A belt pulley with a clutch inside it needs a fixed, hollow axle, so that belt pull stays off the gearbox input shaft running through the middle. All lengths are from the gearbox cover's joint face: the cover has a 48 mm bore ending at 22, with a recess 56.5 across and 4 deep on the gearbox side; the shaft is 25 mm across up to 16 and thinner beyond, and a 25 × 40 × 7 seal must keep the oil in there; a release sleeve bored 35.1 slides between 27 and 76; two 35 × 62 × 14 bearings sit at 85 to 99 and 113 to 127 with a spacer between them, and the clutch disc's hub turns beyond 135. Belts pull sideways with 2 kN at 118, and releasing the clutch pushes the bearings outward with 3.8 kN; 200 a year.

One turned piece of C45 keeps the press seat, the sleeve's track and both bearing seats on one axis.

A 56 × 4 mm flange sits in the cover's recess, so the 3.8 kN outward thrust bears on a shoulder. The 48.04 mm seat is pressed into the cover. From there the outside is 35 mm for both sleeve and bearings, and the bore is 27 mm to clear the shaft.

Bending is worst where the 35 mm tube leaves the seat: 2 kN × 96 mm = 192 N m, or 71 MPa.

Two grooves, 33 mm across and 1.6 wide, take circlips. The inner one sets the first bearing's place. The outer one takes the release thrust through the bearings and spacer; its 107 mm² shoulder sees 36 MPa. The spigot ends at 132 mm, 3.4 mm past that groove and short of the disc's hub.

A 40 mm counterbore, 9 deep, holds the seal on the 25 mm part of the shaft.

The part in CadQuery (millimetres):

```python
"""Spigot. The cover's joint face lies at z = 96, and z rises away from the gearbox."""

import math
import cadquery as cq


def stepped(start, *runs, lead=0.5, bore=False):
    """Outline of runs (diameter, end), with a lead-in chamfer on each outer corner but those of narrow grooves."""
    way, points = -1 if bore else 1, []
    starts = [start, *(end for _, end in runs)]
    for k, (d, end) in enumerate(runs):
        for j, z, inward in ((k - 1, starts[k], 1), (k + 1, end, -1)):
            drop, long = (way * (d - runs[j][0]), runs[j][1] - starts[j]) if 0 <= j < len(runs) else (d, d)
            if long > 3.5 and drop > 0.1:
                cut = 2 * lead if drop > 2 * lead + 1.2 else drop
                points += [(d - way * cut, z), (d, z + inward * max(cut / 2, lead))][::inward]
            else:
                points.append((d, z))
    return [p for p, before in zip(points, [None, *points]) if not before or math.dist(p, before) > 1e-6]


def bored(start, *runs, lead=0.5):
    return stepped(start, *runs, lead=lead, bore=True)


BEARING = {6007: (35, 62, 14)}
PRESS = 0.04
CHANGE_FACE = 96
PULLEY_BEARINGS = (181, 209)  # both on the fixed spigot, the second under the belts, so that their pull stays off the input shaft
PULLEY_CLIP_Z = PULLEY_BEARINGS[1] + BEARING[6007][2]
PULLEY_HUB_END = 228
SPIGOT_BOSS = 118

outer = stepped(CHANGE_FACE, (56, CHANGE_FACE + 4), (48 + PRESS, SPIGOT_BOSS), (35, PULLEY_BEARINGS[0] - 1.6), (33, PULLEY_BEARINGS[0]),
                (35, PULLEY_CLIP_Z), (33, PULLEY_CLIP_Z + 1.6), (35, PULLEY_HUB_END))  # DIN 471 grooves
inner = bored(CHANGE_FACE, (40, CHANGE_FACE + 9), (27, PULLEY_HUB_END))

result = (
    cq.Workplane("XZ")
    .polyline([(d / 2, z) for d, z in [*outer, *inner[::-1]]])
    .close()
    .revolve(360, (0, 0, 0), (0, 1, 0))
)
```
